Four of these hold the large plastic hood of a warehouse robot to its steel base plate, one near each corner. The hood's shape scatters by a few millimetres, so each must find its place as the hood is drawn up and only then be fixed.

What it has to do:
- Stand on the 5 mm base plate, and be tightened from below anywhere within 3.5 mm each way across the robot.
- Offer an upright face to the hood's spacer block, which is 40 mm wide and 62 high.
- Take the hood's M5 screw, which comes in level, 49 mm above the base plate.
- Hold against a 300 N push at that screw.
- Survive years of hood removal in a dry warehouse without rust.

We need 8,000 a year.

The lug has to slide first and hold later, so it is a loose block with threads in its sole rather than a welded bracket. I saw it from 6061-T6 bar, which needs no coating.

It is 40 mm wide, like the spacer block, and 12 mm thick. The hood's M5 thread runs through the thickness at 49 mm, more than two diameters of engagement. Two more M5 threads, 24 mm apart and 12 mm deep, enter from below; two screws keep the lug from turning as it is tightened.

A 300 N push at 49 mm makes 14.7 N m. Over the 6 mm from the screws to the lug's edge, that pulls each screw with about 1.2 kN, which M5 carries easily.

The top is sawn at 30°, from 65.5 mm high at the back to 58.5 at the hood's side.

The model, in build123d:

```python
"""Hood lug. It is loose while the hood goes on, and is tightened from below where the hood's screw has drawn it.

y is the height above the base plate, and z points from the lug's back to the hood.
"""

import math
from build123d import *

def slope(angle):
    return math.tan(math.radians(angle))


HOOD_BLOCK = (40, 62)
HOOD_SCREW_Z = 49
HOOD_LUG_T = 12
HOOD_LUG_BEVEL = 30
HOOD_LUG_FEET = (-12, 12)


def rounds(points, d, z0, z1, mode=Mode.ADD, plane=Plane.XY):
    with Locations(*[plane.location * Pos(x, y, (z0 + z1) / 2) for x, y in points]):
        Cylinder(d / 2, abs(z1 - z0), mode=mode)


def holes(points, d, z0, z1, plane=Plane.XY):
    rounds(points, d, z0, z1, Mode.SUBTRACT, plane)


def outline(points):
    """A face from corners (x, y), or (x, y, radius) where they are rounded."""
    area = sum(a[0] * b[1] - b[0] * a[1] for a, b in zip(points, [*points[1:], points[0]]))
    with BuildSketch() as face:
        Polygon(*[p[:2] for p in points[::1 if area > 0 else -1]], align=None)
        for x, y, radius in (p for p in points if len(p) == 3):
            fillet(face.vertices().sort_by_distance((x, y, 0))[0], radius)
    return face.sketch


def prism(points, z0, z1, mode=Mode.ADD, plane=Plane.XY):
    extrude(plane.offset(z0) * outline(points), z1 - z0, dir=plane.z_dir, mode=mode)


(wide, high), lean = HOOD_BLOCK, HOOD_LUG_T / 2 * slope(HOOD_LUG_BEVEL)
sole = [(x, HOOD_LUG_T / 2) for x in HOOD_LUG_FEET]
with BuildPart() as lug:
    prism([(0, 0), (high + lean, 0), (high - lean, HOOD_LUG_T), (0, HOOD_LUG_T)], -wide / 2, wide / 2, plane=Plane.YZ)
    holes([(0, HOOD_SCREW_Z)], 5, 0, HOOD_LUG_T)
    holes(sole, 5, -12, 0, Plane.XZ)
    holes(sole, 4.2, -15, 0, Plane.XZ)

result = lug.part
```
